A 14 kg battery slides sideways into a cart and onto a plug that nobody can see. This part guides and stops it. 50 a year.

Datum: the inner face of the battery's ears when home; the box floor; the battery's centre line.
- Battery: 200 mm wide, 125 mm high, with 397 mm ahead of the ears. The ears are 254 x 100 mm, centred on its height.
- The plug's body begins 399 mm in. The ears must stop the battery before it touches.
- Four M6 screws hold the ears at ±116 mm, 30 and 95 mm up, from the open side only.
- Box inside: 266 mm wide, 163 mm high. Power and signal cables cross above the battery and must not be rubbed.
- The floor is thin sheet, reachable from below.

One folded tunnel does three jobs: it guides the battery, stops it and keeps cables off it. I make it from 1.52 mm 5052-H32 aluminium, which takes tight bends. It is laser cut and bent with a 2 mm inner radius.

The tunnel leaves 1.2 mm on each side and above. That is loose enough to slide 14 kg by hand and close enough for the plug to find its socket. It reaches 387 mm in, so it ends 12 mm short of the plug's body.

At the mouth the side walls turn outwards into flanges, 254 mm across and 100 mm high. The bends lead the battery in, and the flanges stop its ears with 2 mm left before the plug's body. Four 8.7 mm holes take M6 clinch nuts, so the screws need no hand behind.

The feet turn outwards to 250 mm overall, with six 4.2 mm rivet holes. The roof carries the cables.

The part in CadQuery (millimetres):

```python
"""Battery bay. Stands on z = 0, with the battery's centre line at x = 0. The bends at its mouth lead the battery in, and the flanges there stop it.

y = 0 is the cart's centre line: the inner face of the battery's ears is at y = 247, and the battery slides in towards -y.
"""

import cadquery as cq

CLINCH_NUTS = {4: (5.4, 7.9, 2), 6: (8.7, 11, 4)}  # self-clinching nuts: hole, body and height
DECK_W = 500
THIN_T = 1.52
BEND_R = 2
CORNER_RELIEF = 8
RIVET_HOLE = 4.2
BATTERY_SIZE = (200, 400, 125)
BATTERY_EARS, BATTERY_EAR_T, BATTERY_SCREW_X, BATTERY_SCREW_Z = (254, 100), 3, 116, (30, 95)  # at one end only, so it seats only one way round
BAY_PLAY, BAY_FRONT, BAY_FOOT, BAY_RIVET_X, BAY_RIVET_Y = 1.2, -140, 125, 115, (-120, 45, 210)  # guides the battery and carries the cables over it
BAY_MOUTH = DECK_W / 2 - BATTERY_EAR_T
SIDES = (-1, 1)

BATTERY_SCREWS = [(i * BATTERY_SCREW_X, z) for i in SIDES for z in BATTERY_SCREW_Z]
BAY_RIVETS = [(i * BAY_RIVET_X, y) for i in SIDES for y in BAY_RIVET_Y]

t, (w, _, h), (ears, ears_h) = THIN_T, BATTERY_SIZE, BATTERY_EARS
wall, roof, end = w / 2 + BAY_PLAY, h + BAY_PLAY, BAY_MOUTH - CORNER_RELIEF  # inner faces of the wall and roof

channel = (
    cq.Workplane("XZ", origin=(0, end, 0))
    .polyline([
        (-BAY_FOOT, 0), (-wall, 0), (-wall, roof), (wall, roof), (wall, 0), (BAY_FOOT, 0),
        (BAY_FOOT, t), (wall + t, t), (wall + t, roof + t), (-wall - t, roof + t), (-wall - t, t), (-BAY_FOOT, t),
    ])
    .close()
    .extrude(end - BAY_FRONT)
    .edges("|Y and (not (<X or >X or <Z or >Z))").fillet(BEND_R)
    .edges("(|Y and (<Z or >Z)) and (not (<X or >X))").fillet(BEND_R + t)
)

flange = (
    cq.Workplane("XY", origin=(0, 0, h / 2))
    .polyline([
        (wall, end), (wall, BAY_MOUTH), (ears / 2, BAY_MOUTH),
        (ears / 2, BAY_MOUTH - t), (wall + t, BAY_MOUTH - t), (wall + t, end),
    ])
    .close()
    .extrude(ears_h / 2, both=True)
    .edges("|Z and (not (<X or >X or <Y))").fillet(BEND_R)
    .edges("|Z and <X and >Y").fillet(BEND_R + t)
)

rivet_holes = cq.Workplane("XY").pushPoints(BAY_RIVETS).circle(RIVET_HOLE / 2).extrude(t)
screw_holes = (
    cq.Workplane("XZ", origin=(0, BAY_MOUTH, 0))
    .pushPoints(BATTERY_SCREWS)
    .circle(CLINCH_NUTS[6][0] / 2)
    .extrude(t)
)

result = channel.union(flange).union(flange.mirror("YZ")).cut(rivet_holes).cut(screw_holes)
```
